Inside a hand-operated toggle clamp, this part slides forward to close the jaw and back to open it. The datum is the axis of the 6 mm pin at its rear, and distances run forward from there.

- Two links hang on the pin, one on each side, with 6.4 mm between them. Their ends reach 7 mm round the pin.
- The guide bore is 14 mm across and 28 mm long, and is greased. Its rear end is 9.1 mm ahead of the pin when closed and 43.2 mm when open.
- An M10 × 1.25 spindle screws into the front. Its tip lies 66 to 80 mm ahead, depending on the setting.
- A lock nut, 24 mm across and 8 mm thick, bears on the front face. It must stay ahead of the bore, and the spindle's hexagon comes as near as 102 mm, where its thread ends at 99 mm.
- Load: 400 N along the axis, or 360 N acting 31 mm below it.
- 6,000 a year.

The spindle and the nut fix the length. When open, the bore's front end is 71 mm ahead of the pin, but the spindle's tip can lie 80 mm ahead and needs some 8 mm of thread, about the height of an M10 nut. The lock nut has to fit before 99 mm, where the spindle's thread can end, so the front face can lie anywhere from 88 to 91 mm. I put it at 90, which leaves 10 mm of thread engaged with the spindle furthest out.

The body is C45, turned, ground and chromed against wear. It finishes at 13.92 mm, for 0.08 mm of play in the bore. At the rear it is milled down to a 6 mm tongue that sits between the links with 0.2 mm on each side. The tongue starts 9 mm ahead of the pin, so even when closed the full round fills the whole bore. That matters because the offset load tilts the part in a short guide.

The thread is 26 mm deep, 2.4 mm more than the spindle ever uses, and the tapping drill goes 4 mm deeper. About 2 mm of wall is left round it. There 360 N × 31 mm gives some 57 MPa, which C45 carries easily. Chamfers of 0.8 mm ease it into the bore.

The part in CadQuery (millimetres):

```python
"""Plunger. About its eye, along -x."""

import cadquery as cq

EYE_D = 6.1
RUNNING = 0.08
LEVER_T = 6
LINK_W = 14
PLUNGER_D, PLUNGER_L, TONGUE = 14, 90, 9
BORE_L = 26
CHAMFER = 0.8
THREAD_D = 10
TAP_DRILL = 8.8
SIDES = (-1, 1)

plunger = (
    cq.Workplane("YZ", origin=(-PLUNGER_L, 0, 0))
    .circle((PLUNGER_D - RUNNING) / 2)
    .extrude(PLUNGER_L + LINK_W / 2)
    .faces("<X or >X")
    .edges()
    .chamfer(CHAMFER)
)
cheeks = (
    cq.Workplane("XY")
    .pushPoints([(0, s * (LEVER_T + PLUNGER_D) / 2) for s in SIDES])
    .box(2 * TONGUE, PLUNGER_D, PLUNGER_D)
)
eye = cq.Workplane("XZ").circle(EYE_D / 2).extrude(PLUNGER_D, both=True)

# the spindle's thread
end = cq.Workplane("YZ", origin=(-PLUNGER_L, 0, 0))
thread = end.circle(THREAD_D / 2).extrude(BORE_L)
tap_hole = end.circle(TAP_DRILL / 2).extrude(BORE_L + 4)

result = plunger.cut(cheeks).cut(eye).cut(thread).cut(tap_hole)
```
